- Stops a wafer pod that has been knocked off its seat from sliding off the rear of a cart's lower deck.
- Datum: the deck surface, and the cart's rear face.
- It stands on a 30 mm wide hollow rail whose top is level with the deck surface. The rail has a 3 mm air hole at mid-length, 15 mm in from the rear face, and air must pass through it while the frame is built.
- It fills the 620 mm between two legs and finishes flush with the rail at the rear.
- The pod's seating pins stand 40 mm above the deck. A pod that has dropped off them must meet this part.
- Load: the deck's rated 30 kg (a full pod is 10 kg) sliding against it with the cart tilted 10°, 300 × sin 10° = 52 N.
- Rail and legs are bare 304 stainless. Cleanroom wipes with isopropanol; no flaking, no open hollows.
- 200 a year.

A pod that has dropped off its pins needs a plain wall behind it. This one is 304 box tube, 25 wide and 40 mm high, sawn square to 620 mm. Welded all round to rail and legs, it has no open end and needs no paint.

The height brings it level with the pin tips. A pod still sliding on top of the pins could pass over it, so this has to be tried with a real pod.

The 25 mm width leaves a 5 mm ledge on the rail's inner side for the weld bead. Strength is no concern: even without help from the rail, 52 × 620/4 / 1,500 mm³ = 5 MPa in the 1.5 mm wall.

One 3 mm hole in the underside lets the hollow breathe into the rail during welding. It is 2.5 mm off the tube's centreline, because the rail is wider and its own hole lies 15 mm from the rear face.

The model, in CadQuery:

```python
"""Lower rear rim.

The origin is the tube's middle, 20 mm above the deck surface, with z up.
The cart's rear face is at y = -12.5, so the vent lies toward the deck.
"""

import cadquery as cq

WIDTH = 680
TUBE, CORNER = 30, 2
WALL = 1.5
RIM_W, RIM_H = 25, 40  # as high as the pins, so that a pod that has dropped off them meets it
VENT = 3
INNER_W = WIDTH - 2 * TUBE

bore = (
    cq.Workplane("XY")
    .box(INNER_W, RIM_W - 2 * WALL, RIM_H - 2 * WALL)
    .edges("|X")
    .fillet(CORNER - WALL)
)
vent = (
    cq.Workplane("XY", origin=(0, (TUBE - RIM_W) / 2, -RIM_H / 2))
    .circle(VENT / 2)
    .extrude(2 * WALL, both=True)
)

result = (
    cq.Workplane("XY")
    .box(INNER_W, RIM_W, RIM_H)
    .edges("|X")
    .fillet(CORNER)
    .cut(bore)
    .cut(vent)
)
```
